We need the front closure of a moulded four-pole switch deck, 3,000 a year. X runs from the first pole's middle (poles at 0, 65, 130, 195), Y from the deck's middle, Z from its back.

- **Rebate:** X −32 to 227, Y ±81, with end tabs to X −37.5 and 232.5 over Y ±24.5. Floor at Z 55, deck front at Z 58. A cover lies on top, hollowed at least 4 mm deep over the heads of the lid's screws.
- **Behind it:** a contact carrier, Y ±20, with its front at Z 55, slides along X and must not rub. Loose-topped arc plates reach Z 54.8 and must stay in.
- **Mouths:** at each pole, above and below, an opening X ±21.4 runs out to Y ±84, closing in by 3° a side toward the back. A live contact lies in it with its front face at Z 41. Close the space before it. The lower contacts bend backward from Y −83.
- **Screw pilots:** 3.6 mm, at X −26, 32.5, 97.5, 162.5 and 221, Y ±76.

Contacts may reach 110 °C, and arcs burn behind the lid.

Heat, arcs and live copper call for a thermoset: BMC, compression moulded and parted at the front face, so that everything else points backward.

The plate is 3 mm thick, which fills the rebate flush for the cover, with 0.3 mm of play all round. A band 41.2 mm high is relieved by 0.3 mm, so the carrier runs clear while the rest of the plate keeps the arc plates in.

Eight tongues, 42.2 mm wide and 7 mm thick, reach back into the mouths. They stop at Z 41.3, 0.3 mm before the contacts (1 mm over their outer 3 mm, for the bend): the lid then seats on its rebate and not on the copper. Their sides slope by 3° like the mouths, so they enter freely and the gap stays even.

Ten plain holes of 4.6 mm take 4.2 mm tapping screws into the pilots. Their heads, 3.5 mm high, stand in the cover's hollows.

The model, in CadQuery:

```python
"""Deck lid."""

import cadquery as cq

DRAFT = 0.6
SHUT_OFF = 3  # draft of a window that breaks a moulded wall
SLIP = 0.3  # play a side between long mouldings
PITCH = 65
POLES = [k * PITCH for k in range(4)]
PARTITIONS = [x + PITCH / 2 for x in POLES[:-1]]
DECK_LEFT, DECK_RIGHT, DECK_HALF = -43, 245, 84
WALL = 3.5
BASE_DEPTH, LID = 58, 3
LID_SEAT = BASE_DEPTH - LID
LID_LEFT, LID_RIGHT, LID_HALF = -32, 227, 81
DECK_HOLE = 4.6
LID_SCREW_Y = 76
LID_SCREWS = [(x, s * LID_SCREW_Y) for x in PARTITIONS for s in (1, -1)]
CORNER_SCREW_X = 26
CORNER_SCREWS = [(x, s * LID_SCREW_Y) for x in (-CORNER_SCREW_X, POLES[-1] + CORNER_SCREW_X) for s in (1, -1)]
CONTACT_PLANE = 38
BAR_WIDTH = 40
BAR = 6
LEDGE, MOUTH, BEND_RELIEF, TONGUE = CONTACT_PLANE - BAR / 2, BAR_WIDTH / 2 + 1.4, 1, 7  # a contact's seat in the deck
TONGUE_FACE = LEDGE + BAR + SLIP
STROKE = 30
CARRIER_END = 13
CARRIER_HALF = 20
OVERTRAVEL = 5
CHANNEL_REACH = CARRIER_END + STROKE / 2 + OVERTRAVEL + 1
MIDDLE = POLES[-1] / 2


def downward(x):
    """A workplane on the lid's top that faces down into the deck."""
    return cq.Workplane(cq.Plane(origin=(x, 0, BASE_DEPTH), xDir=(1, 0, 0), normal=(0, 0, -1)))


# A tab at each end covers the carrier's channel.
lid_plan = (
    cq.Sketch()
    .rect(LID_RIGHT - LID_LEFT - 2 * SLIP, 2 * (LID_HALF - SLIP))
    .rect(POLES[-1] + 2 * (CHANNEL_REACH + WALL - SLIP), 2 * (CARRIER_HALF + WALL + 1 - SLIP))
    .clean()
    .vertices("not(>Y or <Y)")
    .fillet(1.5)
    .reset()
    .vertices(">Y or <Y")
    .fillet(3)
    .reset()
)
lid = downward(MIDDLE).placeSketch(lid_plan).extrude(LID, taper=DRAFT)

tongue_plan = cq.Sketch().rect(2 * (MOUTH - SLIP), TONGUE).vertices().fillet(1.2).reset()
tongue = downward(0).placeSketch(tongue_plan).extrude(BASE_DEPTH - TONGUE_FACE, taper=SHUT_OFF)
for x in POLES:
    for s in (1, -1):
        lid = lid.union(tongue.translate((x, s * (DECK_HALF - TONGUE / 2), 0)))

bend_reliefs = (
    cq.Workplane("XY", origin=(MIDDLE, 0, TONGUE_FACE))
    .rarray(PITCH, LID_HALF + DECK_HALF, len(POLES), 2)
    .rect(2 * MOUTH, DECK_HALF - LID_HALF + 2)
    .extrude(LEDGE + BAR + BEND_RELIEF - TONGUE_FACE, taper=DRAFT)
)
channel = (
    cq.Workplane("XY", origin=((DECK_LEFT + DECK_RIGHT) / 2, 0, LID_SEAT))
    .rect(DECK_RIGHT - DECK_LEFT, 2 * (CARRIER_HALF + 2 * SLIP))
    .extrude(SLIP, taper=DRAFT)
)
screw_holes = (
    cq.Workplane("XY", origin=(0, 0, LID_SEAT))
    .pushPoints(LID_SCREWS + CORNER_SCREWS)
    .circle(DECK_HOLE / 2)
    .extrude(LID)
)

result = lid.cut(bend_reliefs).cut(channel).cut(screw_holes)
```
